A rubber lip of 17 mm bore turns at 3,500 rpm round the slow aluminium cable tube of a robot joint and keeps the gear's grease in; this part gives the lip its running surface. On the tube it has a seat of 15.02 mm diameter, 4.2 mm long, behind a shoulder, and the lip touches 1.6 mm behind that shoulder. The tube is pushed tail first through the seal at assembly, the end of a turning shaft of 16 mm bore stands 4.7 mm behind the shoulder, and 1,000 are needed a year.

The lip rubs at π × 0.017 × 3,500 / 60 = 3.1 m/s, which would wear a groove in bare aluminium. The surface is therefore a separate sleeve of C45, turned with stock, hardened, and plunge-ground. Plunge grinding leaves no spiral marks that could pump grease past the lip.

The 15 mm bore presses on the 15.02 mm seat, and a 0.5 mm chamfer at the front end starts it. The wall is 1 mm. At 4.2 mm long the sleeve fills its seat and stays 0.5 mm from the turning shaft.

The rear 1.8 mm tapers from 17 down to 15.6 mm, to spread the lip as the tube goes in. The remaining 2.4 mm is cylindrical, and the lip runs on it 0.8 mm from the taper.

A free lip is commonly 0.7 to 1 mm smaller than its shaft, here 16.0 to 16.3 mm, so it could catch on a rear edge of 16.2 mm and tear or fold over. The 15.6 mm end is 0.4 mm smaller than the tightest such lip, and its edge is broken by 0.1 mm. The wall thins to 0.2 mm at the end face, behind the cylinder that the lip runs on.

The part in CadQuery (millimetres):

```python
"""Seal sleeve."""

import math
import cadquery as cq

LEAD_IN = 0.5
TAIL_BORE = 15
TUBE_SEAL_BORE = 17
# the ramp starts at 15.6, inside the free lip of 16.0 to 16.3, and its end edge is broken
SEAL_SLEEVE_L, SEAL_RAMP_L, SEAL_RAMP_DROP, SEAL_RAMP_EDGE = 4.2, 1.8, 0.7, 0.1  # the lip runs at 3.1 m/s on hardened, plunge-ground steel

bore_r = TAIL_BORE / 2
outer_r = TUBE_SEAL_BORE / 2
ramp_r = outer_r - SEAL_RAMP_DROP
share = SEAL_RAMP_EDGE / math.hypot(SEAL_RAMP_DROP, SEAL_RAMP_L)  # part of the ramp taken by the broken edge

sleeve = (
    cq.Workplane("XZ")
    .polyline([
        (bore_r, -SEAL_SLEEVE_L),
        (ramp_r - SEAL_RAMP_EDGE, -SEAL_SLEEVE_L),
        (ramp_r + share * SEAL_RAMP_DROP, -SEAL_SLEEVE_L + share * SEAL_RAMP_L),
        (outer_r, SEAL_RAMP_L - SEAL_SLEEVE_L),
        (outer_r, 0),
        (bore_r + LEAD_IN, 0),
        (bore_r, -LEAD_IN),
    ])
    .close()
    .revolve(360, (0, 0, 0), (0, 1, 0))
)

result = sleeve
```
